Chassis floor of a benchtop centrifuge of at most 80 kg; 1,500 a year, damp air. Origin: cabinet's front left corner, z = 0 on the underside; mm.
- Cabinet sides, inner faces x 2 and 632: M4 at y 60/266/472, z 15.
- Rear panel, face y 507.5: M4 at x 40/317/594, z 15.
- Front panel, inner face y 7: M4 at x 15/457, z 60.
- Drive, 210 across, enters from below at (236, 272). Its plate: six M5, radius 124, from 30°.
- Chamber posts, same centre: four M8, radius 210, from 45°.
- Feet: M8, x 42/598, y 38/470.
- Compressor: M6, x 513/583, y 65/235.
- Condenser: M6, x 583/613, y 292/440.
- Gas spring, up to 300 N down: M6 (39, 410).
- Lock drive: M5, x 253, y 56/98.
- Tray rails: M4, x 450/568, y 32/132.
- Hose elbow: M6 (490, 26).
- Earth studs: M4 (545, 480), (95, 70).
- Pipe drips at (553, 36) into a tray below.

Everything heavy stands on this floor, so it is one piece of 3 mm DC01, laser-cut, bent and zinc plated. All four edges turn up 24 mm. The rims stiffen the sheet and bring the side and rear screw points to z 15 without added brackets.

The outside is 629 mm wide, which leaves 0.5 mm each side under the cabinet. The front panel's screws sit at z 60, above the rim, so two ears rise from the front flange to z 70.

Screws that come from outside need threads in thin sheet. The M4 points in rims and ears and the six M5 points round the hatch are therefore 5.4 and 6.4 mm holes for self-clinching nuts.

The hatch is 224 mm across and gives the 210 mm drive 7 mm all round. A 14 mm hole under the cold pipe lets drips through to the tray. The earth studs are pressed into 4 mm holes, and the other holes are plain clearance.

CAD program (CadQuery, mm):

```python
"""Base."""

from math import cos, radians, sin, sqrt
import cadquery as cq

CLINCH = {4: (5.4, 7.9), 5: (6.4, 8.7)}  # self-clinching nuts: hole, body


def polar(radius, angle):
    return radius * cos(radians(angle)), radius * sin(radians(angle))


WIDTH = 634
DEPTH = 512
SKIN, PLATE, WALL = 2, 3, 3  # panel steel, chassis steel, mouldings
SEAM_Y = 23
CX, CY = 236, 272  # the rotor's axis
BASE_Z, BASE_RIM = 20, 24
FLOOR_Z = BASE_Z + PLATE
FIT = 0.5  # play between the housing and what it is lowered over
REAR_Y = DEPTH - 2 * SKIN - FIT
FEET = [(x, y) for x in (42, 598) for y in (38, 470)]
SIDE_SCREW_Y, REAR_SCREW_X = (60, 266, 472), (40, 317, 594)
LOW_SCREW_Z = 35
LOWER_Y = 4
FRONT_SCREWS, RELEASE = [(15, 80), (457, 80)], (252.5, 55)
BOWL_R = 170
BOWL_T = 1
LID_Z = 278
POSTS = [polar(210, 45 + 90 * i) for i in range(4)]
HATCH_R = 112
HATCH_SCREWS = [polar(124, 30 + 60 * i) for i in range(6)]
LID_ANGLE = 69
HINGE_Y = 498
HINGE_BORE = 4.1
HINGE_Z = LID_Z + HINGE_BORE
SHUT = cq.Location((CX, CY, LID_Z))
LID = cq.Location((0, HINGE_Y, HINGE_Z), (1, 0, 0), -LID_ANGLE) * cq.Location((0, -HINGE_Y, -HINGE_Z)) * SHUT
STRUT_X = 39
STRUT_ON_LID = 154
CLEVIS_PIN = 17
STRUT_LENGTH = 285
STRUT_RISER = 20
STRUT_HEAD = (LID * cq.Location((STRUT_X - CX, STRUT_ON_LID, -CLEVIS_PIN))).toTuple()[0]
STRUT_RISE = STRUT_HEAD[2] - FLOOR_Z - STRUT_RISER - CLEVIS_PIN
STRUT_FOOT_Y = STRUT_HEAD[1] - sqrt(STRUT_LENGTH ** 2 - STRUT_RISE ** 2)
LATCH_Y = 66
GEAR_X = RELEASE[0] - 16.5
GEAR_FEET = [(20, -10), (20, 32)]
COMPRESSOR_AT = (548, 150)
COMPRESSOR_FEET = [(x, y) for x in (-35, 35) for y in (-85, 85)]
CONDENSER_AT = (609, 390)
CONDENSER_FEET = [(x, y) for x in (-26, 4) for y in (-98, 50)]
COIL_D = 8
COIL_START = 30
COIL_TURNS = 4.75
COIL_R = BOWL_R + BOWL_T + COIL_D / 2
COIL_END = COIL_START + 360 * COIL_TURNS
SUCTION_BEND = 24
SUCTION_OUT = 150
TRAY_X = 509
TRAY_RIM = 110
RAIL_Y = 14
RAIL_SCREWS = (18, 118)
ELBOW_AT = (490, 26)
BASE_STUDS = [(545, 480), (95, 70)]


def about(at, points):
    return [(at[0] + x, at[1] + y) for x, y in points]


def block(x, y, z):
    return cq.Workplane(origin=(x[0], y[0], z[0])).box(x[1] - x[0], y[1] - y[0], z[1] - z[0], centered=False)


def suction_end():
    """Where the suction tube comes down, in plan."""
    coil_x, coil_y = polar(COIL_R + SUCTION_BEND, COIL_END)
    out_x, out_y = polar(SUCTION_OUT, COIL_END + 90)
    return CX + coil_x + out_x + 3 * SUCTION_BEND + 16, CY + coil_y + out_y - 115 - SUCTION_BEND


def cooling_screws():
    return about(COMPRESSOR_AT, COMPRESSOR_FEET) + about(CONDENSER_AT, CONDENSER_FEET)


def rail_screws():
    return [(TRAY_X + s * (TRAY_RIM / 2 + 4), RAIL_Y + y) for s in (-1, 1) for y in RAIL_SCREWS]


front, left, right, bend = LOWER_Y + WALL, SKIN + FIT, WIDTH - SKIN - FIT, 2 * PLATE

# floor with the left and right flanges
side_y = (SEAM_Y + 3, REAR_Y - bend - 3)
sides = (
    block((left, right), side_y, (0, BASE_RIM))
    .edges("<Z and |Y").fillet(bend)
    .cut(block((left + PLATE, right - PLATE), side_y, (PLATE, BASE_RIM)).edges("<Z and |Y").fillet(PLATE))
)

# floor with the front and rear flanges
end_x = (left + bend + 1, right - bend - 1)
ends = (
    block(end_x, (front, REAR_Y), (0, BASE_RIM))
    .edges("<Z and |X").fillet(bend)
    .cut(block(end_x, (front + PLATE, REAR_Y - PLATE), (PLATE, BASE_RIM)).edges("<Z and |X").fillet(PLATE))
)
base = sides.union(ends)

for (x, z), side in zip(FRONT_SCREWS, (1, -1)):  # ears for the front panel
    base = base.union(block(sorted((x - side * 6, x + side * 20)), (front, front + PLATE), (BASE_RIM, z - BASE_Z + 10)))
    base = base.cut(cq.Workplane("XZ", origin=(x, front, z - BASE_Z)).circle(CLINCH[4][0] / 2).extrude(-PLATE))

base = base.cut(
    cq.Workplane("YZ")
    .pushPoints([(y, LOW_SCREW_Z - BASE_Z) for y in SIDE_SCREW_Y])
    .circle(CLINCH[4][0] / 2)
    .extrude(WIDTH)
)
base = base.cut(
    cq.Workplane("XZ", origin=(0, REAR_Y, 0))
    .pushPoints([(x, LOW_SCREW_Z - BASE_Z) for x in REAR_SCREW_X])
    .circle(CLINCH[4][0] / 2)
    .extrude(PLATE)
)

for d, places in (
    (2 * HATCH_R, [(CX, CY)]),
    (CLINCH[5][0], about((CX, CY), HATCH_SCREWS)),
    (14, [suction_end()]),  # lets drips through to the tray
    (9, FEET + about((CX, CY), POSTS)),
    (6.6, cooling_screws() + [(STRUT_X, STRUT_FOOT_Y), ELBOW_AT]),
    (5.5, about((GEAR_X - PLATE, LATCH_Y), GEAR_FEET)),
    (4.5, rail_screws()),
    (4, BASE_STUDS),
):
    base = base.cut(cq.Workplane().pushPoints(places).circle(d / 2).extrude(PLATE))

result = base
```
